- Each of twelve pistons in a pipette carries a rubber seal up and down a 4 mm bore.
- Heights count from the underside of the bar that drives it. The bar's floor is 1.5 mm thick, with a slot 2.8 mm wide that is open to the front. The pocket above is 6.6 mm wide and 2.7 mm high.
- A spring finger, 2.2 mm wide at its tip, presses down at height 2.55 mm, about 1 mm behind the axis. It should also keep the piston from sliding out forward.
- The seal is a closed rubber cap with a 1.4 mm hole through its 1.3 mm thick upper end. Its working end belongs 27 mm below the bar, and the cap is 4.7 mm long when free.
- The bore's mouth comes within 0.9 mm of the bar.
- The return spring lifts all twelve with at most 6.5 N.
- Steam at 121 °C, ethanol vapour.
- 60,000 a year.

At 60,000 a year, a moulded piston is far cheaper than a ground one, and it can be moulded because the rubber cap does all the sealing. PEI is stiff, and stands the steam. The mould splits along the axis, which frees the collars and notch; the dimple in the head's top needs a core on a slide, which draws out upward as the halves open, before the piston is pushed out. The closed cap keeps air from passing along the seams.

- **Head:** 5.6 mm across and 1.5 mm thick. A dimple 0.45 mm deep catches the finger, so the piston doesn't slide out by itself.
- **Stem:** 2.6 mm, with 0.1 mm a side in the bar's slot, so each piston can find its own bore.
- **Lower collar:** 3.8 mm across. It backs the seal and stays 0.1 mm clear of the bore.
- **Notch:** 1.6 mm across and 1.1 mm long, wider than the cap's hole and shorter than its upper end, so the rubber is squeezed. If one stuck seal took the whole spring, that would be 6.5 N / 2.0 mm² = 3.2 MPa.
- **Nose:** 2.1 mm across, it holds the cap, and its taper leads it through the hole.

The part in CadQuery (millimetres):

```python
"""Piston."""

import cadquery as cq

WALL = 1.5
PLAY = 0.1
HEAD_D, HEAD_T, DIMPLE, PISTON_D, PISTON_COLLAR_D = 5.6, 1.5, (4.6, 2.7, 0.45), 2.6, 3.8
SEAL_H = -27
SEAL_L = 4.7
SEAL_HUB_L = 1.3
SEAL_SEAT_D, SEAL_SEAT_L, NOSE_D, NOSE_L = 1.6, 1.1, 2.1, 1


def revolved(*points):
    """A solid about Z from its half section (radius, height)."""
    return cq.Workplane("XZ").polyline(points).close().revolve(360, (0, 0, 0), (0, 1, 0))


r, collar, notch, top = PISTON_D / 2, PISTON_COLLAR_D / 2, SEAL_SEAT_D / 2, WALL + HEAD_T
nose, barb = NOSE_D / 2, SEAL_H + SEAL_L - SEAL_HUB_L
seat = barb + SEAL_SEAT_L

result = revolved((0, barb - NOSE_L), (0.6, barb - NOSE_L), (nose, barb - 0.3), (nose, barb), (notch, barb), (notch, seat),
                  (collar, seat), (collar, seat + 1), (r, seat + 2), (r, -2), (collar, -1), (collar, -PLAY), (r, -PLAY),
                  (r, WALL), (HEAD_D / 2, WALL), (HEAD_D / 2, top), (DIMPLE[0] / 2, top), (DIMPLE[1] / 2, top - DIMPLE[2]), (0, top - DIMPLE[2]))
```
